Eight of these rods in each walking toy, 400,000 a year, push and pull the heels of its feet. The rod joins a crank pin, 6.4 mm across, to a heel pin, 4.0 mm across, at 38.9 mm between centres. Heights are from the leg's middle plane. On the crank pin the rod has the room from 2.05 mm, where another rod lies, to 4.25 mm, where the crank's web begins. On the heel pin it runs between the foot's face at 1.4 mm and a screw's washer, 5.8 mm across, at 4.3 mm. The crank turns at 100 rpm without lubrication, and a held leg loads the rod with 18 N either way.

Compression decides the section, since the crank pin leaves only 2.2 mm of height. A rod 2 mm thick and 4.6 mm wide, with its shallow groove, buckles at π² × 2,700 × 2.56 / 38.9² = 45 N, two and a half times the load. The rod is bowed by 2.5 mm in its plane; that adds 45 N·mm of bending, and the stress stays below 10 MPa.

Acetal gives plain bearings that need no grease, and moulding suits the number. The crank eye is 9.2 mm across with a 6.6 mm bore, the heel eye 7.4 mm with 4.2 mm, so both have 0.2 mm of play.

The foot lies lower than the neighbouring rod. At the heel the eye therefore stands down to 1.5 mm, 0.65 mm below the rest. That makes the eye 2.65 mm long, with 2.35 mm of plain bore above its chamfer, and keeps the rod from tilting. Its top, at 4.15 mm, leaves 0.15 mm under the washer.

The model, in CadQuery:

```python
"""Lower rod."""

import math
import cadquery as cq

PLAY = 0.2  # on the diameter of a pivot
LEAD_IN = 0.3
LOWER_ROD = 38.9
LINK_T = 2
LINK_W = 4.6
LINK_GAP = 0.1
LOWER_ROD_BOW = 2.5
EYE_D = 7.4
HEEL_PIN_D = 4.0
FIN_HALF = 1.4
SLEEVE_D = 6.4
CRANK_EYE_D = 9.2

CENTRE = [(0, 0)]
JOG = (LINK_T + LINK_GAP) / 2  # the four rods lie side by side on a crank pin
LOWER_ROD_Z = 3 * JOG - LINK_T / 2
TOP = LOWER_ROD_Z + LINK_T

heel = [(LOWER_ROD, 0)]
BOW_R = (LOWER_ROD**2 / 4 + LOWER_ROD_BOW**2) / (2 * LOWER_ROD_BOW)
BOW_HALF_ANGLE = math.asin(LOWER_ROD / 2 / BOW_R)


def bow_slot(z, start, end, width):
    """A round-ended slot along the rod's bow, between two fractions of its length."""

    def at(t, out=0.0, along=0.0):
        a = (2 * t - 1) * BOW_HALF_ANGLE
        r = BOW_R + out
        return (
            LOWER_ROD / 2 + r * math.sin(a) + along * math.cos(a),
            BOW_R - LOWER_ROD_BOW - r * math.cos(a) + along * math.sin(a),
        )

    half, middle = width / 2, (start + end) / 2
    return (
        cq.Workplane("XY", origin=(0, 0, z))
        .moveTo(*at(start, half))
        .threePointArc(at(middle, half), at(end, half))
        .threePointArc(at(end, along=half), at(end, -half))
        .threePointArc(at(middle, -half), at(start, -half))
        .threePointArc(at(start, along=-half), at(start, half))
        .close()
    )


crank_eye = cq.Workplane("XY", origin=(0, 0, LOWER_ROD_Z)).circle(CRANK_EYE_D / 2).extrude(LINK_T)
heel_eye = (
    cq.Workplane("XY", origin=(0, 0, FIN_HALF + LINK_GAP))
    .pushPoints(heel)
    .circle(EYE_D / 2)
    .extrude(TOP - FIN_HALF - LINK_GAP)
)

rod = (
    bow_slot(LOWER_ROD_Z, 0, 1, LINK_W)
    .extrude(LINK_T)
    .union(crank_eye)
    .cut(bow_slot(TOP, 0.18, 0.86, 1.8).extrude(-0.4))
    .union(heel_eye)
)

# The crank eye is chamfered at both ends, the heel eye at its lower mouth
rod = (
    rod.faces(">Z")
    .workplane(origin=(0, 0, 0))
    .pushPoints(CENTRE)
    .hole(SLEEVE_D + PLAY)
    .pushPoints(heel)
    .hole(HEEL_PIN_D + PLAY)
)
rod = (
    rod.edges("%CIRCLE")
    .filter(lambda e: abs(e.radius() - (SLEEVE_D + PLAY) / 2) < 1e-4)
    .chamfer(LEAD_IN)
)
rod = rod.faces("<Z").edges(cq.selectors.RadiusNthSelector(0)).chamfer(LEAD_IN)

result = rod
```
